- Goes under the head of an M6 pan head screw that fixes painted equipment to a rack. It keeps the turning head off the paint.
- Head, measured up from its flat bearing face: 11.8 mm across, 4.4 mm high, lower edge rounded at 0.5 mm. The side is upright to 1.95 mm, then rounds over to 11.3 mm across at 2.6 mm.
- Shank: 6 mm.
- The ear beneath is flat, with a slot about 7 mm high.
- Once pushed onto the screw by hand, it must stay there while the installer lifts the screw to the rack.
- Clamp force up to 2.7 kN, held for years at 5 to 55 °C, indoors.
- The nearest screw may be 12.7 mm away; a small sideways shift of each is acceptable.
- Cheap, 5 million a year.

Paint calls for something softer than steel, and staying on the screw calls for a grip on the head. A cup moulded in black PA6 gives the grip, but spares the paint only outside the steel ring that the clamp needs. It is 12 mm wide inside at the floor, which leaves 0.1 mm around the head, and the 6.7 mm hole of the steel ring in its floor clears the shank.

Four chord-shaped barbs stand 11.4 mm apart across the cup, 2.6 mm above its floor. The head pushes past them with 0.2 mm of overlap on each side, then sits free below. They are ramped at 45 degrees both ways, so a stripper plate can push the cup off its core. The rim has 1 degree of draft.

Floor and rim are both 0.6 mm, for even filling. That makes the cup 13.3 mm across, so neighbours at 12.7 mm must each shift 0.3 mm.

The price of plastic is creep, and a floor of PA6 alone is also too weak. Over the slot only about 22 mm² is squeezed, some 120 MPa at full clamp, while PA6 in room air yields at about 50 MPa. Such a floor gives way from about 1.1 kN and cannot hold 2.7 kN for years. So the clamp passes through steel, which yields only above 200 MPa: a flat, zinc-plated ring 0.6 mm thick, 6.7 mm inside and 11 mm outside, moulded into the floor flush with both faces. The flat of the head, 10.8 mm across, rests on steel alone. A ridge stands out 0.3 mm round the ring's edge, sloping at 45 degrees to both faces, and holds it in the floor; a plain edge could slip out once the PA6 takes up moisture and swells. The ring is a piece of its own, stamped to these sizes; the model below is the PA6 cup with the ring's seat.

The ring adds a stamping, and its placing in the mould, to every piece. It also puts steel on the paint, and only friction there keeps the ring from turning with the head and scratching. Whether the ring stays still, the loss of tightness, and the paint under the ring still have to be tested.

The part in CadQuery (millimetres):

```python
"""Washer. The cup stands on z = 0."""

from math import radians, tan
import cadquery as cq

WASHER_D, WASHER_H = 13.3, 3.7
RIM, FLOOR, DRAFT = 0.6, 0.6, 1
RIM_R, FLOOR_R = 0.15, 0.4
RING_D, RIDGE = 11, 0.3  # seat of the steel ring that takes the clamp, a piece of its own; the ridge round its edge holds it in the floor
BARBS = 4  # they snap over the brow of the screw's head
BARB_GAP, BARB_Z, BARB_L, BARB_RAMP = 11.4, 3.2, 4.6, 0.4

out, lean = WASHER_D / 2, tan(radians(DRAFT))
heel = (out - WASHER_H * lean, 0)
corner = (out - RIM - (WASHER_H - FLOOR) * lean, FLOOR)
section = (
    cq.Sketch()
    .polygon([(RING_D / 2, 0), heel, (out, WASHER_H), (out - RIM, WASHER_H),
              corner, (RING_D / 2, FLOOR), (RING_D / 2 + RIDGE, FLOOR / 2), (RING_D / 2, 0)])
    .vertices(">Y").fillet(RIM_R).reset()
    .vertices(cq.selectors.NearestToPointSelector((*heel, 0))).fillet(FLOOR_R).reset()
    .vertices(cq.selectors.NearestToPointSelector((*corner, 0))).fillet(FLOOR_R).reset()
)
washer = cq.Workplane("XZ").placeSketch(section).revolve(360, (0, 0, 0), (0, 1, 0))

# Barbs: chords inside the rim, ramped both ways so that they strip off the core
barb = (
    cq.Workplane("XZ")
    .moveTo(BARB_GAP / 2, BARB_Z)
    .line(BARB_RAMP, -BARB_RAMP)
    .line(0, 2 * BARB_RAMP)
    .close()
    .extrude(BARB_L / 2, both=True)
)
for i in range(BARBS):
    washer = washer.union(barb.rotate((0, 0, 0), (0, 0, 1), i * 360 / BARBS))

result = washer
```
